This is the right half, seen from the front, of a ball launcher's channel, meeting its counterpart on the machine's upright middle plane; it leads wet 50 mm balls down an inlet 37 mm behind the feeder's axis, round under that axis, and up a barrel rising forward at 38°, its line 37 mm from the axis. From the axis's foot on that line, a 59.8 mm muzzle sleeve ends 110 mm up the barrel, and a wheel of 60 x 20 mm turns 60 mm up and 52 mm out, its bracket bolting on 37.5 mm out, 40 mm either side, and pulling outward with 50 N. From the axis itself, a 59.6 mm funnel spigot ends 52 mm above, a rotor has 45 mm arms 12 mm wide and a 9 mm spindle, its gear motor (0.25 N m) seats 34 mm out on two holes 17.5 mm apart and 20.5 mm away, forward and up at 56°, and base sockets lie 75.7 mm below, 16 mm out, 22 mm ahead and 26 mm behind. The muzzle's latch lies 32.3 mm out, its 6.6 x 5 mm eye starting 109.2 mm up the barrel. The wheel's bracket is a cup that opens 66 mm long, from 12 mm below the barrel's line to 23 mm above it, with a 2.8 mm dowel hole 7 mm below each screw. Two light-beam heads, each with a 4 mm lens and a screw 10 mm aside, seat 38 mm out on the inlet's line, 28 mm above the axis, and 16 mm out under the gear motor, 30 mm from the axis. A foam pad of 15 x 21 x 3 mm lies at the bore's lowest point, and six 1 mm leads run down the inlet's side; 50,000 a year.

A hooked tube can't leave a mould whole, so the joint on the middle plane is also the parting: bosses, windows and pockets are drawn sideways out of one ABS half with 2 mm walls. Only the legs' screw holes run upright and need a slide.

The bore is 56 mm, 3 mm clear of the ball all round. The rotor turns in a pocket of 46 mm radius and 7.5 mm half depth, 1 mm clear of the arm tips and 1.5 mm of their sides. Its spindle passes out through a 10 mm hole. Two tall bosses carry the gear motor outside the tube, whose wall reaches only 30 mm, so the gearbox stays out of the dirt.

The wheel's window ends 23.5 mm ahead of the wheel's centre. That leaves 2.2 to 3.7 mm to the tread where it runs out of the bore, too little for a finger. Two bosses share the bracket's 50 N, 25 N a screw.

A recess at the lowest point takes the foam pad, and a slot in its floor, 13 mm ahead of that point, drains the bore. Six ears, 3.5 mm thick, take the screws that close the halves, and two legs with a web stand in the base.

The model, in CadQuery:

```python
"""Right channel."""

import math
import cadquery as cq

WALL = 2
MOUTH, ELEVATION = cq.Vector(0, -120, 145.5), 38
BORE = 56
SLEEVE = 28
LATCH_X = 32.3
LATCH_W = 15
LATCH_AT = 28.8
LATCH_EYE = (6.6, 5)
BARB = 0.95
LATCH_PLAY, RELEASE_D = 0.4, 2.4  # a 2 mm key pushes each latch off from inside the bore
WINDOW = (29, 22)  # half length and half height of the oval that tops the wheel windows
WINDOW_FRONT = 23.5  # where the tread runs out of the bore, the window's edge leaves 2.2 to 3.7: no finger enters
WHEEL_AT = 78
BEND_AT, BEND_R = 138, 37  # the J bends round the feeder's axis
THROAT, SOCKET = 52, 5  # the funnel's seat above the feeder's axis, and its depth
POCKET_R, POCKET_X = 46, 7.5  # room for the rotor
EAR_OUT, EAR_T = 36, 3.5  # screw ears of the two halves
LUG_X = 37.5
LUG_Y = 40
DOWEL_Z = 7
LEG_X, LEG_YS, LEG_Z, LEG_D = 16, (-22, 26), 14, 7  # the channel's legs
PAD, DRAIN = (15, 21, 3), (9, 4)  # landing pad of closed-cell foam, and the drain in front of it
BEAM_Z, SENSOR_X, SENSOR_SCREW = 28, 38, 10  # light beam across the inlet
CLIP_X, CLIP_GAP = 32, 8.2  # leads on the channel's side
SPINDLE = 9
GEAR_TURN = 124
INDEX_R, INDEX_X = 30, 16  # a light beam across the pocket, under the gear motor: the rotor parks as an arm, 18 wide there, clears it
GEAR_X = 34
TYRE_W = 20
CUP_R = 33
CUP_TOP = 23
CUP_FLOOR = -12
PILOT, CLEAR, BOSS = 2.3, 3.2, 6.2
SMALL_PILOT = 1.75
SMALL_BOSS = 4.6
TT_HX = 20.5  # mounting holes behind the shaft's axis
TT_HY = 17.5  # spacing of the two mounting holes
TT_HOLES = [(-TT_HX, side * TT_HY / 2) for side in (-1, 1)]


def tan(degrees):
    return math.tan(math.radians(degrees))


def polar(r, degrees):
    return r * math.cos(math.radians(degrees)), r * math.sin(math.radians(degrees))


def rising(degrees):
    """The way forward, so many degrees above level."""
    return cq.Vector(0, *polar(1, 180 - degrees))


def pos(x=0, y=0, z=0, turn=0):
    """A place, turned about its z."""
    return cq.Location(cq.Vector(x, y, z), cq.Vector(0, 0, 1), turn)


YZ = cq.Plane.named("YZ").location
BARREL = cq.Plane(MOUTH, cq.Vector(1, 0, 0), rising(ELEVATION))  # z is the line of throw
FEEDER = BARREL.toWorldCoords((0, BEND_R, -BEND_AT))  # the channel's origin
ALONG = cq.Plane(MOUTH - FEEDER, BARREL.zDir * -1, cq.Vector(1, 0, 0))  # on the channel: down the barrel, above it, across
INDEX_SEAT = YZ * pos(turn=GEAR_TURN) * pos(INDEX_R, turn=90)  # y points to the feeder's axis
GEAR_SEAT = YZ * pos(turn=GEAR_TURN + 180)


def along(x, y=0):
    """A place on the channel, so far down the barrel and above it."""
    return ALONG.location * pos(x, y)


def placed(solid, places):
    return cq.Workplane("XY").newObject([solid.moved(place) for place in places])


def pillar(places, d, start, end, draft=1):
    """At each place, a round of diameter d at height start that widens by its draft toward height end."""
    height = abs(end - start)
    base = cq.Vector(0, 0, min(start, end))
    up = cq.Vector(0, 0, 1)
    if draft:
        sizes = [d / 2, d / 2 + height * tan(draft)][::1 if end > start else -1]
        solid = cq.Solid.makeCone(*sizes, height, base, up)
    else:
        solid = cq.Solid.makeCylinder(d / 2, height, base, up)
    return placed(solid, places)


def pilot(places, d, mouth, floor):
    """At each place, a cored hole for a thread-forming screw: d across, 5 mm in from its mouth."""
    return pillar(places, d + 0.1, mouth, floor, -0.55)


def block(places, length, width, start, end, draft=0.6, corner=0):
    """At each place, a block of that length and width at height start that narrows by its draft toward height end."""
    less, ends = abs(end - start) * tan(draft), []
    for z, off in ((start, 0), (end, less)):
        x, y = length / 2 - off, width / 2 - off
        outline = cq.Wire.makePolygon(
            [cq.Vector(-x, -y, z), cq.Vector(x, -y, z), cq.Vector(x, y, z), cq.Vector(-x, y, z)], close=True
        )
        ends.append(outline.fillet2D(corner - off, outline.Vertices()) if corner else outline)
    return placed(cq.Solid.makeLoft(ends, True), places)


def turned(plane, *profile):
    """The profile of radii and heights, revolved about the plane's normal."""
    body = cq.Workplane("XZ").polyline(profile).close().revolve(360, (0, 0, 0), (0, 1, 0))
    return placed(body.val(), [plane.location])


BORE_PLANE = cq.Plane(MOUTH - FEEDER, cq.Vector(1, 0, 0), BARREL.zDir * -1)
INLET_PLANE = cq.Plane(cq.Vector(0, BEND_R, THROAT), cq.Vector(1, 0, 0), cq.Vector(0, 0, 1))
EARS = [ALONG.toWorldCoords((at, side * EAR_OUT, 0)) for at, side in ((43, 1), (WHEEL_AT, 1), (43, -1), (105, -1))] + [
    cq.Vector(0, *polar(BEND_R + EAR_OUT, -42)), cq.Vector(0, BEND_R + EAR_OUT, 41)]
SUMP = pos(0, 0, -BEND_R - BORE / 2)  # the lowest point of the bore
EAR_TURNS = [-ELEVATION + 90, -ELEVATION + 90, -ELEVATION - 90, -ELEVATION - 90, -42, 0]
EAR_SEATS = [pos(*at.toTuple()) * YZ * pos(turn=turn) for at, turn in zip(EARS, EAR_TURNS)]  # x points away from the tube
BEAM_SEATS = [(YZ * pos(BEND_R, BEAM_Z), BORE / 2, SENSOR_X), (INDEX_SEAT, POCKET_X, INDEX_X)]  # each with the wall's inner face and the head's seat
RIGHT_SIDE = cq.Workplane("YZ").rect(500, 500).extrude(100)


def tube(radius, start, top):
    """Down the barrel from start, round the bend and up the inlet."""
    begin = BORE_PLANE.toWorldCoords((0, 0, start))
    bend = [polar(BEND_R, a) for a in (-90 - ELEVATION, -60, 0)]
    path = (
        cq.Workplane("YZ")
        .moveTo(begin.y, begin.z)
        .lineTo(*bend[0])
        .threePointArc(bend[1], bend[2])
        .lineTo(BEND_R, top)
        .wire()
    )
    return cq.Workplane(BORE_PLANE).workplane(offset=start).circle(radius).sweep(path)


def trunk(wall):
    """The way from the tube to a wheel's cup, with that wall added. Its floor leads what the tyre strips off back into the bore."""
    floor, top = CUP_FLOOR - wall, CUP_TOP - 0.1 if wall else CUP_TOP + 2
    start, end = (12, LUG_X) if wall else (LUG_X, 12)
    return block([along(WHEEL_AT, (floor + top) / 2)], 2 * (CUP_R + wall), top - floor, start, end, corner=0.8 + wall / 2)


def wheel_window():
    low, high = -16, 5
    oval = (
        cq.Workplane("XY")
        .workplane(offset=BORE / 2 + low)
        .ellipse(WINDOW[0] + low * tan(1), WINDOW[1] + low * tan(1))
        .workplane(offset=high - low)
        .ellipse(WINDOW[0] + high * tan(1), WINDOW[1] + high * tan(1))
        .loft(ruled=True)
    )
    return (
        placed(oval.val(), [along(WHEEL_AT)])
        .union(block([along(WHEEL_AT, -4)], 2 * CUP_R + 4, TYRE_W + 12, BORE / 2 + 5, 13, 1))
        .intersect(block([along(WHEEL_AT - WINDOW_FRONT + CUP_R)], 2 * CUP_R, 2 * CUP_R, BORE / 2 + 5, 13))
        .intersect(trunk(0))
    )


def channel_outside():
    r, mouth = BORE / 2 + WALL, SLEEVE - 2.5
    return (
        tube(r, SLEEVE + 3, THROAT - 2)
        .union(turned(BORE_PLANE, (0, mouth - 1), (r + 2.1, mouth), (r + 2.1, SLEEVE + 1.5), (r - 1, SLEEVE + 4.6), (0, SLEEVE + 4.6)))
        .union(turned(INLET_PLANE, (0, -4.6), (r - 1, -4.6), (r + 2.2, -1.4), (r + 2.2, SOCKET - 0.8), (0, SOCKET + 0.2)))
        .union(pillar([YZ], 2 * (POCKET_R + WALL), POCKET_X + WALL, 0))
        .union(block([SUMP * YZ * pos(-DRAIN[1] / 2)], PAD[1] + DRAIN[1] + 1 + 2 * WALL, 2 * (PAD[2] + WALL), 0, PAD[0] / 2 + 0.3 + WALL, corner=2))
        .intersect(RIGHT_SIDE)
    )


def channel_inside():
    r, mouth = BORE / 2, SLEEVE - 2.5
    return (
        tube(r, SLEEVE - 1, THROAT + 1)
        .union(turned(BORE_PLANE, (0, mouth - 2), (r + 3.2, mouth - 2), (r + 2.35, mouth + 0.8), (r + 2.3, SLEEVE + LATCH_PLAY), (r - 1, SLEEVE + 0.55), (0, SLEEVE + 0.55)))
        .union(turned(INLET_PLANE, (0, -0.65), (r - 1, -0.65), (r + 2.2, -0.5), (r + 2.45, SOCKET - 1.8), (r + 3.5, SOCKET + 1), (0, SOCKET + 1)))
        .union(pillar([YZ], 2 * POCKET_R, POCKET_X, -1))
        .union(block([SUMP * YZ * pos(-DRAIN[1] / 2, 1)], PAD[1] + DRAIN[1] + 1, 2 * PAD[2] + 2, -1, PAD[0] / 2 + 0.3))
        # drips through the slots in the base
        .union(block([SUMP * YZ * pos(-(PAD[1] + DRAIN[1] + 1) / 2, -PAD[2])], DRAIN[1] - 1, 3 * WALL, -1, DRAIN[0] / 2))
    )


def channel_half():
    """What both halves have."""
    half = channel_outside().union(trunk(WALL).cut(trunk(0)))
    lugs = [along(WHEEL_AT - LUG_Y), along(WHEEL_AT + LUG_Y)]
    dowels = [lug * pos(0, -DOWEL_Z) for lug in lugs]
    half = (
        half.union(pillar(lugs, BOSS, LUG_X, BORE / 2 - 1))
        .union(pillar(dowels, 4.2, LUG_X, BORE / 2 - 2))
        .union(pillar(dowels, 2.4, LUG_X + 2.2, LUG_X, 3))  # dowel for the bracket
    )

    tip, face = LATCH_X + BARB, LATCH_AT - LATCH_PLAY
    barb = (
        cq.Workplane(cq.Plane(ALONG.origin, ALONG.xDir, ALONG.yDir * -1))
        .polyline([(LATCH_AT - 3, LATCH_X - 1), (LATCH_AT - 3, LATCH_X - 0.3), (face - 0.5, tip), (face, tip), (face, LATCH_X - 1)])
        .close()
        .extrude(LATCH_EYE[0] / 2 - 0.3, both=True)
    )
    half = half.union(barb)  # barb for the muzzle's latch
    half = half.union(block([along(LATCH_AT - 1.2)], 3, LATCH_W - 3, BORE / 2 + 2.6, LATCH_X + 0.11, 0))  # the latch bears on this land

    for seat, wall, top in BEAM_SEATS:
        half = half.union(pillar([seat], 7.6, top, wall - 1))
        half = half.union(pillar([seat * pos(0, SENSOR_SCREW)], SMALL_BOSS, top, wall - 1))
    fork = [YZ * pos(BEND_R + side * (CLIP_GAP / 2 + 0.9), 4) for side in (-1, 1)]
    half = half.union(block(fork, 1.8, 6, BORE / 2 + 0.5, CLIP_X + 2.5))  # fork for the leads
    for seat in EAR_SEATS:
        half = half.union(cq.Workplane(cq.Plane(seat)).center(-2, 0).slot2D(13.4, 9.4).extrude(EAR_T, taper=2))
    half = half.union(block([pos(0, y) for y in LEG_YS], 2 * LEG_X, WALL + 0.2, -50, LEG_Z + 1.8 - FEEDER.z))  # web between the legs
    half = half.intersect(RIGHT_SIDE)

    legs = [pos(LEG_X, y) for y in LEG_YS]
    half = (
        half.union(pillar(legs, LEG_D, LEG_Z - FEEDER.z, -48, 0.6))
        .cut(pilot(legs, PILOT, LEG_Z - FEEDER.z, LEG_Z - FEEDER.z + 17))
        .cut(channel_inside())
        .cut(wheel_window())
        .cut(pillar([along(LATCH_AT + 2)], RELEASE_D, BORE / 2 - 1, LATCH_X))
        .cut(pilot(lugs, PILOT, LUG_X, BORE / 2 + 1.3))
    )
    for seat, wall, top in BEAM_SEATS:
        half = half.cut(pillar([seat], 4.2, wall - 1, top, 0.6))
        half = half.cut(pilot([seat * pos(0, SENSOR_SCREW)], SMALL_PILOT, top, wall + 1.3))
    return half


def make_right_channel():
    gear_holes = [GEAR_SEAT * pos(x, y) for x, y in TT_HOLES]
    return (
        channel_half()
        .union(pillar([YZ], SPINDLE + 4.2, POCKET_X + WALL + 2.5, POCKET_X + 1))
        .cut(pillar([YZ], SPINDLE + 1, POCKET_X - 1, POCKET_X + 6, 0.6))  # the rotor's spindle passes clear
        .union(pillar(gear_holes, BOSS - 0.6, GEAR_X, POCKET_X + 1, 0.6))
        .cut(pilot(gear_holes, PILOT, GEAR_X, POCKET_X + WALL))
        .cut(pillar(EAR_SEATS, 5.5, 1.3, -1, 5))
        .cut(pillar(EAR_SEATS, CLEAR, 0, EAR_T, 0))
    )


result = make_right_channel()
```
